This housing backs the tube of a roller pump that doses crop spray. Its datum is the shaft's centre on the flat face of a sheet bracket. The motor behind has a 22 mm pilot that stands 2 mm proud, and four M4 threads on a 17.5 mm radius. Three rollers sweep out to a radius of 34.7 mm and must squeeze a 14 × 10 mm tube, centred 17.5 mm above the face, to 3.3 mm. Each presses with about 100 N at up to 1,050 rpm. The rotor's lower plate starts 4 mm above the face, and the roller pins stand 0.5 mm out below it; a cover closes the pump at 32 mm, with two tongues, 10.6 mm wide, that reach down into the housing's front to 23.1 mm. Both tube ends leave at y = ±31 mm through connectors with 11 mm necks, held between collars at x = 46.8 and 50.5 mm. Yearly need: 10,000.

Roller reach plus squeezed tube gives the track: 34.7 + 3.3 = 38 mm radius. Glass-filled PA6 keeps that radius under load, and injection moulding makes track, floor and screw posts in one shot. The draft is only 0.6° a side, so the track's radius changes by 0.3 mm over its depth. Along the 20.6 mm long rollers that is 0.2 mm: the tube's two walls, 4 mm together, are squeezed by about 0.55 mm near the cover and 0.75 mm near the floor, so the tube is pressed shut over its whole width.

The floor is 3 mm thick, which leaves 1 mm under the rotor plate and 0.5 mm under its pins. Ordinary screw heads would hit it, so the four motor screws are countersunk. A 22.2 mm hole centres the housing on the pilot.

The front is straight, with two slots open toward the cover. They are 11.2 mm wide for the connectors' necks, and the 3.2 mm wall sits between the collars, so hose pull can't draw the tube out. Connectors and tube drop in from above, and the cover's tongues keep the connectors down in their slots. Three posts outside the track take thread-forming screws for the cover.

CAD program (CadQuery, mm):

```python
"""Pump cassette."""

from math import cos, radians, sin, sqrt
import cadquery as cq


def polar(r, angle):
    return r * cos(radians(angle)), r * sin(radians(angle))


def circle_of(r, count, start=0):
    return [polar(r, start + k * 360 / count) for k in range(count)]


PLASTIC_DRAFT = 0.6
CLEARANCE = {3: 3.4, 4: 4.5, 5: 5.5, 6: 6.6, 8: 9.0}
HOSE_D = 14
TRACK_R, CASSETTE_WALL, CASSETTE_HIGH, CASSETTE_NOSE = 38, 3, 32, 50
PUMP_PILOT_D = 22
PUMP_SCREWS = circle_of(17.5, 4)
CASSETTE_EARS = [(-45, 0), (30, 45), (30, -45)]
PUMP_TUBE_R, PUMP_TUBE_Z = TRACK_R - HOSE_D / 2, (CASSETTE_WALL + CASSETTE_HIGH) / 2

# The open rim, looking down into the cassette
RIM = cq.Plane(origin=(0, 0, CASSETTE_HIGH), xDir=(1, 0, 0), normal=(0, 0, -1))


def belt(work, *rounds):
    """The outline round circles (x, y, r), listed anticlockwise."""
    ends = []
    for (xa, ya, ra), (xb, yb, rb) in zip(rounds, [*rounds[1:], rounds[0]]):
        along = cq.Vector(xb - xa, yb - ya)
        lean, way = (ra - rb) / along.Length, along.normalized()
        out = way * lean + cq.Vector(way.y, -way.x) * sqrt(1 - lean * lean)
        ends.append((cq.Vector(xa, ya) + out * ra, cq.Vector(xb, yb) + out * rb))
    work = work.moveTo(ends[0][0].x, ends[0][0].y)
    for (_, end), (onward, _) in zip(ends, [*ends[1:], ends[0]]):
        work = work.lineTo(end.x, end.y).tangentArcPoint((onward.x, onward.y), relative=False)
    return work.close()


def cassette_plan(work, inset=0):
    r = TRACK_R + CASSETTE_WALL
    return belt(
        work,
        (0, 0, r - inset),
        (CASSETTE_NOSE - 4, 4 - r, 4 - inset),
        (CASSETTE_NOSE - 4, r - 4, 4 - inset),
    )


cassette = (
    cassette_plan(cq.Workplane(RIM), -0.4)
    .extrude(CASSETTE_HIGH, taper=PLASTIC_DRAFT)
    .pushPoints(CASSETTE_EARS)
    .circle(8 / 2)
    .extrude(9, taper=PLASTIC_DRAFT)
    .pushPoints([(x * 0.92, y * 0.92) for x, y in CASSETTE_EARS])
    .circle(5 / 2)
    .extrude(9, taper=PLASTIC_DRAFT)
)
cassette = cassette_plan(cassette, CASSETTE_WALL - 0.2).cutBlind(
    CASSETTE_HIGH - CASSETTE_WALL, taper=PLASTIC_DRAFT
)

for y in (PUMP_TUBE_R, -PUMP_TUBE_R):
    slot = belt(
        cq.Workplane("YZ", origin=(CASSETTE_NOSE - 5, 0, 0)),
        (y, PUMP_TUBE_Z, 5.6),
        (y, CASSETTE_HIGH + 6, 6),
    ).extrude(7)
    cassette = cassette.cut(slot)

cassette = (
    cassette.pushPoints(CASSETTE_EARS)
    .circle(2.3 / 2)
    .cutBlind(9)
    .copyWorkplane(cq.Workplane("XY", origin=(0, 0, CASSETTE_WALL)))
    .pushPoints([(0, 0)])
    .hole(PUMP_PILOT_D + 0.2)
    .pushPoints(PUMP_SCREWS)
    .cskHole(CLEARANCE[4], 9, 90)
)

result = cassette
```
